One plate carries the whole drive at the back of a chain case. Coordinates are across (far side positive) and up, from the output shaft's axis.

- Six pillars with M6 ends at (-75, 61), (88, 45), (±94, 2) and (±36, -92). They stand on a welded wall, so expect some offset and tilt; the shaft coupling takes 2 mm and 1.5°.
- A worm gearmotor behind: flange recess 60 with a 53 mm coupling running through it, four M8 on 87, at 45°. With its inverter it weighs 10 kg.
- A control box bracket behind: M8 at (-82, -83) and (-58, -83), with up to 1.2 kN pull on each bolt.
- A chain tensioner in front: M8 at about (66, 110).

The case is 224 wide; its bottom is at -117 and its cover's rear panel starts at 128.5. Peak torque is 45 N m. It gets wet. 25 a year.

Seven M8 bolts end in this plate, and there is no room in the chain case for loose nuts that someone has to hold. I therefore tap the plate itself, and that sets the thickness: 8 mm gives a full bolt diameter of thread, ample for 1.2 kN.

The plate is 304, laser-cut to 221 × 245, so it also closes the case's rear from the bottom up to the cover's panel. The 60 mm hole matches the recess in the gearmotor's flange and lets the coupling through; the four screws locate the gearmotor within half a millimetre and clamp it. A laser-cut bore is too rough for a good thread, so the seven holes are drilled and tapped in a jig afterwards.

The six pillar holes are 7.6 for M6. That lets the plate shift by 0.8 in any direction to suit pillars on a welded wall, well inside the 2 mm that the coupling accepts, and no machining of the case is needed. The pillars surround the gearmotor, so the reaction to 45 N m is shared over wide arms.

The model, in CadQuery:

```python
"""Drive plate."""

import math
import cadquery as cq

THIN = 1.5
THICK = 3
AGITATOR_H = 184
CASE_Y = 112
CASE_LOW_H = -117
DRIVE_T, DRIVE_TOP_H = 8, 128
PILLARS = [(-75, 61), (88, 45), (-94, 2), (94, 2), (-36, -92), (36, -92)]  # the upper far one clears the motor flange
LINK = 12.7
LINKS = 52
LINK_H = 11.8
TEETH = (15, 30)
PITCH_R = [LINK / 2 / math.sin(math.pi / z) for z in TEETH]
PUCK_D = 50
PUCK_H = 98
PUCK_THROW = 12
REDUCER_PCD = 87
REDUCER_PILOT = 60
BRACKET_H = -83
BRACKET_BOLTS = [(-82, BRACKET_H), (-58, BRACKET_H)]
CLEAR = {4: 4.5, 5: 5.5, 6: 6.6, 8: 9, 10: 11}


def ring(pcd, count, first):
    """Points on a bolt circle."""
    turns = [math.radians(first + 360 * k / count) for k in range(count)]
    return [(pcd / 2 * math.cos(a), pcd / 2 * math.sin(a)) for a in turns]


REDUCER_SCREWS = ring(REDUCER_PCD, 4, 45)


def phase(z):
    return math.atan2(z.imag, z.real)


def polar(r, angle):
    return complex(r * math.cos(angle), r * math.sin(angle))


def chain_pins(puck_y):
    """The pins of the chain, one link apart round screw sprocket, tensioner and agitator sprocket, as complex y + ih."""
    wheels = [(0j, PITCH_R[0]), (complex(puck_y, PUCK_H), -(PUCK_D + LINK_H) / 2), (AGITATOR_H * 1j, PITCH_R[1])]
    strands = [phase(b - a) - math.asin((rb - ra) / abs(b - a)) for (a, ra), (b, rb) in zip(wheels, wheels[1:] + wheels[:1])]
    line = []
    for k, (centre, r) in enumerate(wheels):
        wrap = (strands[k] - strands[k - 1]) % math.copysign(math.tau, r)
        line += [centre - 1j * polar(r, strands[k - 1] + wrap * n / 200) for n in range(201)]
    pins = [line[0]]
    for a, b in zip(line * 2, line[1:] + line):
        while abs(b - pins[-1]) >= LINK and len(pins) <= LINKS:
            way = (b - a) / abs(b - a)
            last = (pins[-1] - a) / way
            pins.append(a + way * (last.real + math.sqrt(LINK ** 2 - last.imag ** 2)))
    return pins


def taut():
    """Where the tensioner stands when the chain closes without slack."""
    tight, slack = 55, 74
    for _ in range(24):
        middle = (tight + slack) / 2
        pins = chain_pins(middle)
        tight, slack = (tight, middle) if pins[-1].imag < pins[0].imag else (middle, slack)
    return slack


PUCK_Y = taut()
PUCK_BOLT = (PUCK_Y, PUCK_H + PUCK_THROW)

plate = (
    cq.Workplane("XY", origin=(0, (DRIVE_TOP_H + CASE_LOW_H) / 2, 0))
    .box(2 * (CASE_Y - THICK + THIN), DRIVE_TOP_H - CASE_LOW_H, DRIVE_T, centered=(True, True, False))
    .edges("|Z")
    .fillet(2)
    .copyWorkplane(cq.Workplane("XY", origin=(0, 0, DRIVE_T)))
    .pushPoints([(0, 0)])
    .hole(REDUCER_PILOT)
    .pushPoints(PILLARS)
    .hole(CLEAR[6] + 1)  # the coupling takes up what offset and tilt the plate has
    .pushPoints([PUCK_BOLT, *BRACKET_BOLTS, *REDUCER_SCREWS])
    .hole(8)
)

result = plate
```
